Top lid of a robot vacuum cleaner, over dust bin and camera. Datum: floor under the robot's middle; x forward, y left, z up; mm.
- Room: a rounded triangular ring, x −139 to 112, y ±127, that moves 3 rearward in a knock.
- Rests at z 82 on a flat border, about 20 wide, inside the ring.
- Beneath: bin handle to z 82.5 at x 14; camera lens, 14 across, to z 83 at x −49.
- Start button: 27.4 across, top z 85.4, x −86.
- Carries a trim ring, 49 across and 1.9 thick, centred at x −38; inside it a cap 1.4 thick and, over the lens, a window 16 across and 1.2 thick.
- Hinge: 2.5 pin at x 98, z 81.4, through six fixed eyes 4.5 wide at 8.1 pitch about y 0, in a well that breaks the border, x 86 to 106, y ±57 at its widest, floor z 74. At 95° the lid's front edge meets a stop.
- Deck at z 80: flush magnets 4 × 3 at x −98, y ±21; a slot 3.2 × 6.4 (along y) at x −60, y 30.
- Open, it may be pushed with 5 N at its rear edge.
- 60,000 a year.

This is the face that the owner sees and handles, so it is white polycarbonate from a polished cavity, 3 mm thick. Its front edge at x 104 still clears the ring by 5 mm after a knock.

Four small feet touch the border and the rim stays 0.9 mm above it, so the rim may warp slightly without touching.

Five lugs, 3 mm thick, fill the gaps between the eyes with 0.3 mm to each side and grip the pin. A 5 N push at 222 mm, against a stop 6 mm from the pin, loads them with 185 N, about 5 MPa across their holes.

The button's hole has 0.4 mm of play all round. A tapered fin, with 0.2 mm at each end of the deck's slot, centres the lid first, and a 1 mm chamfer under the hole helps.

Two bosses hold magnets 0.7 mm above those in the deck. The trim ring's recess is 1.6 mm deep, so the lid is thickened underneath to keep 2.1 mm there, just clear of the lens.

CAD program (CadQuery, mm):

```python
"""Lid."""

import math
import cadquery as cq

DRAFT = 1.0
BODY_WALL = 3  # the deck's thickness
GRIP = 0.02
SIDE_R, CORNER_R, CORNER_AT = 261, 82, 94
DECK_Z, TRIM_Z, LID_RIM_Z, LID_Z = 80, 82, 82.9, 87
LID_INSET, LID_SHIFT = 48, 3.5
LID_WALL = 3
BEZEL_X = -38
BEZEL_D = 49
BEZEL_SEAT = 85.4
LENS_X, LENS_D = -49, 16
BUTTON_X = -86
BUTTON_D = 27.4
BUTTON_LEAD = 1  # chamfer under the lid's hole
HINGE = (98, 81.4)
HINGE_PIN = 2.5
HINGE_LUG = 3
HINGE_PITCH = 8.1
LID_FIN, LID_FIN_HALF = (-60, 30), 3  # centres the lid before it reaches the button
LID_MAGNETS, MAGNET_GAP = [(-98, 21), (-98, -21)], 0.7  # two pairs 4 x 3 that hold the lid shut


def way(angle):
    return cq.Vector(math.cos(math.radians(angle)), math.sin(math.radians(angle)))


def slope(angle):
    return math.tan(math.radians(angle))


def rect(length, width, r=0.4):
    return cq.Sketch().rect(length, width).vertices().fillet(r)


SIDE_AT = (math.sqrt(4 * (SIDE_R - CORNER_R) ** 2 - 3 * CORNER_AT**2) - CORNER_AT) / 2  # the sides' centres lie this far beyond the middle
SIDE_HALF = math.degrees(math.asin(CORNER_AT * math.sin(math.radians(60)) / (SIDE_R - CORNER_R)))  # half the angle that a side spans
PLAN = [(way(a) * -SIDE_AT, SIDE_R) if a % 120 == 0 else (way(a) * CORNER_AT, CORNER_R) for a in range(0, 360, 60)]


def on_plan(k, angle, inset):
    """The point on the k-th arc of the plan that looks out at this angle."""
    p = PLAN[k][0] + way(angle) * (PLAN[k][1] - inset)
    return p.x, p.y


def lid_outline(wp, inset=0):
    """Draws the plan's six tangent arcs, set in to the lid's edge."""
    inset += LID_INSET
    wp = wp.moveTo(*on_plan(0, -SIDE_HALF, inset))
    for k in range(6):
        half = SIDE_HALF if k % 2 == 0 else 60 - SIDE_HALF
        wp = wp.threePointArc(on_plan(k, 60 * k, inset), on_plan(k, 60 * k + half, inset))
    return wp.close()


def lid_block(inset, top, draft=3):
    """Fills the lid's outline from the rim to the top, narrowing by the draft."""
    height = top - LID_RIM_Z
    foot = lid_outline(cq.Workplane("XY", origin=(LID_SHIFT, 0, LID_RIM_Z)), inset)
    head = lid_outline(foot.workplane(offset=height), inset + height * slope(draft))
    return head.loft(ruled=True)


LUGS = [k * HINGE_PITCH for k in range(-2, 3)]
LID_RESTS = [on_plan(k, a, LID_INSET + 4) for k, a in ((2, 135), (4, -135), (1, 65), (5, -65))]

under = LID_Z - LID_WALL
lid = lid_block(0, LID_Z).faces(">Z").edges().fillet(1.8)
lid = lid.cut(lid_block(1.7, under))

# feet that rest on the border
feet = (
    cq.Workplane("XY", origin=(LID_SHIFT, 0, under))
    .pushPoints(LID_RESTS)
    .circle(2.4 / 2)
    .extrude(TRIM_Z - under, taper=3)
)
lid = lid.union(feet)

# ribs
side_ribs = (
    cq.Workplane("XY", origin=(0, 0, under))
    .pushPoints([(25, 68.65), (25, -68.65)])
    .placeSketch(rect(90, 1.3))
    .extrude(LID_RIM_Z - under, taper=DRAFT)
)
cross_rib = (
    cq.Workplane("XY", origin=(56.65, 0, under))
    .placeSketch(rect(1.3, 138))
    .extrude(LID_RIM_Z - under, taper=DRAFT)
)
lid = lid.union(side_ribs).union(cross_rib)

bezel_boss = (
    cq.Workplane("XY", origin=(BEZEL_X, 0, under))
    .circle((BEZEL_D + 3) / 2)
    .extrude(BEZEL_SEAT - 2.1 - under, taper=3)
)
lid = lid.union(bezel_boss)

magnet_posts = (
    cq.Workplane("XY", origin=(0, 0, under))
    .pushPoints(LID_MAGNETS)
    .circle(6.8 / 2)
    .extrude(DECK_Z + MAGNET_GAP - under, taper=DRAFT)
)
magnets = (
    cq.Workplane("XY", origin=(0, 0, DECK_Z + MAGNET_GAP))
    .pushPoints(LID_MAGNETS)
    .circle(4.2 / 2)
    .extrude(3)
)
lid = lid.union(magnet_posts).cut(magnets)

x, z = HINGE
for y in LUGS:
    lug = (
        cq.Workplane("XZ", origin=(0, y, 0))
        .polyline([(x, z), (x + 0.3, LID_Z - 3.8), (x - 3, LID_Z - 3.8)])
        .close()
        .offset2D(2.8, "arc")
        .extrude(HINGE_LUG / 2, both=True)
    )
    lid = lid.union(lug)

fin = (
    cq.Workplane("XY", origin=(*LID_FIN, 0))
    .placeSketch(
        *(
            rect(2 * t, 2 * half).moved(cq.Location(cq.Vector(0, 0, z)))
            for t, half, z in (
                (0.9, LID_FIN_HALF + 0.1, under),
                (0.8, LID_FIN_HALF, DECK_Z - 0.6),
                (0.7, 1, DECK_Z - BODY_WALL),
            )
        )
    )
    .loft(ruled=True)
)
lid = lid.union(fin)

hinge_pin = cq.Workplane("XZ").center(*HINGE).circle((HINGE_PIN - GRIP) / 2).extrude(25, both=True)
bezel = cq.Workplane("XY", origin=(BEZEL_X, 0, LID_Z)).circle((BEZEL_D + 0.3) / 2).extrude(BEZEL_SEAT - LID_Z)
lens = cq.Workplane("XY", origin=(LENS_X, 0, LID_Z)).circle((LENS_D - 1.8) / 2).extrude(LID_RIM_Z - LID_Z)
lid = lid.cut(hinge_pin).cut(bezel).cut(lens)

r = BUTTON_D / 2 + 0.4
button = (
    cq.Workplane("XZ", origin=(BUTTON_X, 0, 0))
    .polyline([(0, under), (r + BUTTON_LEAD, under), (r, under + BUTTON_LEAD), (r, LID_Z - 1.1), (r + 2.6, LID_Z), (0, LID_Z)])
    .close()
    .revolve(360, (0, 0, 0), (0, 1, 0))
)
lid = lid.cut(button)

result = lid
```
